Design the cover that closes the right gear case of a pipe crawler and carries its outer axle bearings. 150 a year; 10 m of water.

Datum: middle axle on the chassis wall; x forward, z up, y outward.
- Wall: x −210 to 187, z −43.5 to 35.5. Its O-ring surrounds an opening of x ±178, z ±22.
- M4 threads: x ±26, ±78, ±130, ±172; z −34.5 and 29.2. Dowels, 5 mm, 4 proud: x ±150, z −33.5.
- Axles: x 0, ±156. Bearings 17 x 30 x 7 start at y 0; 630 N each. Two 15 x 25 x 6 seals each. V-rings run on a face at y 22.
- Idler pins, 8 mm, 4 proud: x ±39, ±78, ±117, z 0.
- Tyres, 135 mm, start at y 10; their rims are open inside, 75 mm wide.
- Lifting hook: face at y 22, two M5 at x 78, z −14.5 and 12.5; 235 N.
- Guard set screws, 2 mm key: x 176 and 182.5, z −22.
- Folded lift: its 5 mm foot stands on the cover at z 35.5, x 172 to 187.

Three bearings must line up with their partners in the chassis, so I mill the cover from solid 6061-T6 and locate it by the two dowels.

The plate is 5 mm thick, and the lift's foot stands on its top edge. Idler pins need blind holes 4.5 mm deep, which would leave 0.5 mm, so a band along the axles is 7 mm thick. That leaves 2.5 mm behind each pin and 3 mm to the tyres.

Bosses of 38 mm reach into the open rims to y 22. Each holds a bearing from inside and two seals from outside, with a 2.8 mm shoulder between them. The bearing seats are 7.2 mm deep, for 0.2 mm of end play, and 30.01 mm wide, so the outer rings slide in.

The hook's pad is 15 mm wide, to pass between tyres that are 21 mm apart. Its M5 threads end in solid metal, so they can't leak.

Two M4 jacking threads push the cover off its dowels. Two 3 mm holes let the guard's key through; they lie outside the O-ring.

CAD program (CadQuery, mm):

```python
"""Right side cover. y = 0 is the crawler's centre plane and z = 0 the ground: the brief's datum lies at (0, -52, 67.5), and outward is -y."""

from math import radians, tan
import cadquery as cq

TYRE_D = 135
AXLE_Z, AXLE_PITCH = TYRE_D / 2, 156
AXLE_XS = (-AXLE_PITCH, 0, AXLE_PITCH)
JOURNAL_D = 17
LAND_D = 15
AXLE_BEARING, AXLE_SEAL = (JOURNAL_D, 30, 7), (LAND_D, 25, 6)  # 6903, and two pressure seals back to back
SLIP = 0.02
BEARING_SEAT = AXLE_BEARING[1] + SLIP / 2  # the inner rings are pressed onto the axle, and the outer rings slide in
MODULE = 1.5
SPUR_TEETH = 26
SPUR_PITCH = MODULE * SPUR_TEETH
IDLER_STEPS = (-3, -2, -1, 1, 2, 3)
IDLER_PIN = (8, 24)
BODY_X1 = 187
BODY_Y = 52
BODY_Z1 = 103
COVER_Z0, COVER_T, BAND_X, BAND_Z0, BAND_Z1, BAND_Y, BOSS_D, BOSS_Y = 26, 5, 166, 43, 80, 59, 38, 74
COVER_SCREWS = [(s * x, z) for x in (26, 78, 130, 172) for s in (-1, 1) for z in (33, 96.7)]
COVER_DOWELS, COVER_DOWEL = [(-150, 34), (150, 34)], (5, 12)
COVER_BEVEL, END_PLAY = 1.5, 0.2
JACK_HOLES = [(-97, 33), (97, 33)]  # M4, to push a cover off its dowels
GUARD_Z = 45.5
GUARD_SET_XS = (176, 182.5)
GUARD_KEY_D = 3
HOOK_X, HOOK_Y, HOOK_T, HOOK_SCREW_ZS, STEM_W = AXLE_PITCH / 2, 80, 5, (53, 80), 15
PITCH = {1.6: 0.35, 2: 0.4, 2.5: 0.45, 3: 0.5, 4: 0.7, 5: 0.8, 6: 1, 8: 1.25}
CLEAR = {1.6: 1.8, 2: 2.4, 2.5: 2.9, 3: 3.4, 4: 4.5, 5: 5.5, 6: 6.6}
SUNK = 2.24
AXLES = [(x, AXLE_Z) for x in AXLE_XS]


def face(y):
    """The workplane y out from the centre plane, facing outward, with x ahead and y up."""
    return cq.Workplane("XZ", origin=(0, -y, 0))


def aside(tool, points, y, outward=True):
    """Copies of a tool at these (x, z) points, y out from the centre plane, with their mouths facing outward or inward."""
    if not outward:
        tool = tool.rotate((0, 0, 0), (1, 0, 0), 180)
    return face(y).pushPoints(points).eachpoint(lambda loc: tool.val().moved(loc), True)


def turned(*profile):
    """A round piece about the z axis, from (radius, height) corners."""
    return cq.Workplane("XZ").polyline(profile).close().revolve(360, (0, 0, 0), (0, 1, 0))


def tapped(d, enters):
    """A blind tapped hole for a screw that enters so far: the thread, and the tap drill's run-on and point."""
    pitch = PITCH[d]
    core, thread = round(d - pitch + 0.001, 2 if d < 3 else 1) / 2, round(enters + 1.5 * pitch + 0.05, 1)
    drilled = round(thread + 1.5 * pitch + 0.1, 1)
    return turned((0, 0), (d / 2, 0), (d / 2, -thread), (core, -thread), (core, -drilled), (0, -drilled - core * tan(radians(20))))


def bore(d, depth, lead):
    """A plain hole with a flat floor, and a lead-in chamfer at its mouth."""
    return turned((0, 0), (d / 2 + lead, 0), (d / 2, -lead), (d / 2, -depth), (0, -depth))


def bosses(y0, y1):
    """The axle bosses and the hook's stem between these distances from the centre plane."""
    return (
        face(y0)
        .pushPoints(AXLES)
        .circle(BOSS_D / 2)
        .pushPoints([(HOOK_X, sum(HOOK_SCREW_ZS) / 2)])
        .slot2D(HOOK_SCREW_ZS[1] - HOOK_SCREW_ZS[0] + STEM_W, STEM_W, 90)
        .extrude(y1 - y0)
    )


def band_corner(edge):
    """Whether an upright edge lies on the band's own outline."""
    c = edge.Center()
    return abs(c.z - BAND_Z1) < 0.01 or abs(abs(c.x) - BAND_X) < 0.01 or abs(c.z - BAND_Z0) < 0.01


plate = (
    face(BODY_Y)
    .center(0, (COVER_Z0 + BODY_Z1) / 2)
    .rect(2 * BODY_X1, BODY_Z1 - COVER_Z0)
    .extrude(COVER_T)
    .edges("|Y")
    .fillet(4)
    .faces("<Y")
    .edges()
    .chamfer(COVER_BEVEL)
)
band = (
    face(BODY_Y + COVER_T)
    .center(0, (BAND_Z0 + BAND_Z1) / 2)
    .rect(2 * BAND_X, BAND_Z1 - BAND_Z0)
    .extrude(BAND_Y - BODY_Y - COVER_T)
    .union(bosses(BODY_Y + COVER_T, BAND_Y))
    .edges("|Y")
    .filter(band_corner)
    .fillet(3.5)
)
cover = plate.union(band).union(bosses(BAND_Y, BOSS_Y))

cover = (
    cover.cut(aside(bore(AXLE_SEAL[1], 2 * AXLE_SEAL[2], 0.5), AXLES, BOSS_Y))
    .copyWorkplane(face(BOSS_Y))
    .pushPoints(AXLES)
    .hole(AXLE_SEAL[1] - 3)
    .cut(aside(bore(BEARING_SEAT, AXLE_BEARING[2] + END_PLAY, 0.5), AXLES, BODY_Y, outward=False))
    .cut(aside(bore(IDLER_PIN[0] + 0.2, 4.5, 0.4), [(k * SPUR_PITCH, AXLE_Z) for k in IDLER_STEPS], BODY_Y, outward=False))
    .cut(aside(bore(COVER_DOWEL[0] + 0.03, COVER_T, 0.3), COVER_DOWELS, BODY_Y, outward=False))
    .cut(aside(tapped(5, 20 - (HOOK_Y + HOOK_T - BOSS_Y)), [(HOOK_X, z) for z in HOOK_SCREW_ZS], BOSS_Y))
)

result = (
    cover.copyWorkplane(face(BODY_Y + COVER_T))
    .pushPoints(COVER_SCREWS)
    .cskHole(CLEAR[4], SUNK * 4 + 0.04, 90)  # ISO 10642
    .pushPoints(JACK_HOLES)
    .hole(4)  # M4
    .pushPoints([(x, GUARD_Z) for x in GUARD_SET_XS])
    .hole(GUARD_KEY_D)
)
```
